The last stage of a planetary gearbox must turn a worm at 3 rpm. This part takes the torque from four planets and hands it over: 33 N m rated, 66 at the current limit, 115 in an unlimited stall.

Measure from its tip, z = 0, inside the worm. The worm's bore is 12 mm, with a keyway 4 mm wide, 13.8 over the keyway, ending at z = 40. The key is 4 x 4 x 36. Two 6002 bearings (bore 15) sit from z = 47 to 65, with a circlip on the worm's side. The wall of the bearing housing ends at z = 70. Beyond it are the planets, 16 mm wide, on 6 mm hardened pins 13.8 mm from the axis, inside ring teeth 42.2 mm across their tips. All run in grease. Please keep it short, since every millimetre lengthens the drive.

I make shaft and planet carrier in one piece, because a joint between them would have to pass the full 115 N m in very little room. It is turned from tempered 42CrMo4 and ground at the bearings.

The disc is 41 mm across, 0.6 mm a side inside the ring's teeth, and starts 0.5 mm from the wall. In a stall each pin takes 115 / 0.0138 / 4 = 2.1 kN, overhung. With 8 mm of seat the peak pressure in its hole is about 440 MPa; with 6 mm it would be 700, near the steel's yield.

The nose is 11.96 mm, a sliding fit in the worm. The key stands 1.5 mm out of its seat and bears over 32 mm: a stall gives 115 / 0.006 / 48 = 400 MPa. The plain 12 mm section behind it sees 340 MPa of shear, and the end of the keyseat more, so a stall test must prove it.

A 19 mm collar holds the bearings from behind.

The model, in build123d:

```python
"""Output shaft. Shaft and last carrier in one, with z = 0 at its tip."""

from build123d import *

LEAD_IN = 0.5  # chamfer on bores, spigots and shaft ends
SLIP = 0.04  # off the diameter of a spigot or a sliding shaft
PRESS = 0.02  # off the diameter of a hole that a pin is pressed into
SEAT_GRIP = 0.012  # on the diameter of a turning bearing seat, m5
EDGE_BREAK = 0.3
INPUT_D = 12
KEY, KEY_X, KEY_SEAT, KEY_GRIP = (4, 4, 36), 59, 2.5, 0.03  # DIN 6885 A: width, height, length, in a P9 seat
GEAR_MODULE = 0.6
RING_TEETH = 72
OUT_SUN_TEETH = 20
OUT_PLANETS = 4
OUT_PIN = (6, 24)
OUT_PLANET_TEETH = (RING_TEETH - OUT_SUN_TEETH) // 2
OUT_ORBIT = GEAR_MODULE * (OUT_SUN_TEETH + OUT_PLANET_TEETH) / 2
CARRIER_D = 41
OUT_CARRIER_T = 8
SHAFT_BEARING = (15, 32, 9)  # 6002
SHAFT_TIP, SHAFT_STEP, SHAFT_BEARING_X, SHAFT_COLLAR_D = 38, 81, 85, 19
SHAFT_CLIP = (14.3, 19, 1)
CLIP_PLAY = 0.1
SHAFT_SHOULDER = SHAFT_BEARING_X + 2 * SHAFT_BEARING[2]
GEARBOX_X = 108
OUT_CARRIER_X = GEARBOX_X + 0.5


def turned(*points, mode=Mode.ADD):
    """Revolves a half section about Z. A point is (r, z), or (r, z, chamfer)."""
    with BuildSketch(Plane.XZ) as half:
        Polygon(*[p[:2] for p in points], align=None)
        for r, z, size in (p for p in points if len(p) == 3):
            chamfer(half.vertices().sort_by_distance((r, z, 0))[0], size)
    return revolve(half.sketch, Axis.Z, mode=mode)


def ring(bore, outside, length, z=0, mode=Mode.ADD):
    turned((bore / 2, z), (outside / 2, z), (outside / 2, z + length), (bore / 2, z + length), mode=mode)


step, clip, shoulder, disc = (x - SHAFT_TIP for x in (SHAFT_STEP, SHAFT_BEARING_X, SHAFT_SHOULDER, OUT_CARRIER_X))
nose, journal, back = (INPUT_D - SLIP) / 2, (SHAFT_BEARING[0] + SEAT_GRIP) / 2, disc + OUT_CARRIER_T
with BuildPart() as shaft:
    turned((0, 0), (nose, 0, LEAD_IN), (nose, step), (journal, step, LEAD_IN), (journal, shoulder), (SHAFT_COLLAR_D / 2, shoulder), (SHAFT_COLLAR_D / 2, disc),
           (CARRIER_D / 2, disc, LEAD_IN), (CARRIER_D / 2, back, LEAD_IN), (0, back))
    ring(SHAFT_CLIP[0], SHAFT_COLLAR_D, SHAFT_CLIP[2] + CLIP_PLAY, clip - SHAFT_CLIP[2] - CLIP_PLAY, Mode.SUBTRACT)
    with BuildSketch(Plane.YZ.offset(INPUT_D / 2 - KEY_SEAT)):
        with Locations((0, KEY_X - SHAFT_TIP)):
            SlotOverall(KEY[2], KEY[0] - KEY_GRIP, rotation=90)
    extrude(amount=KEY[1], mode=Mode.SUBTRACT)
    with Locations((0, 0, back)), PolarLocations(OUT_ORBIT, OUT_PLANETS):
        CounterSinkHole((OUT_PIN[0] - PRESS) / 2, OUT_PIN[0] / 2 + EDGE_BREAK, OUT_CARRIER_T, 90)

result = shaft.part
```
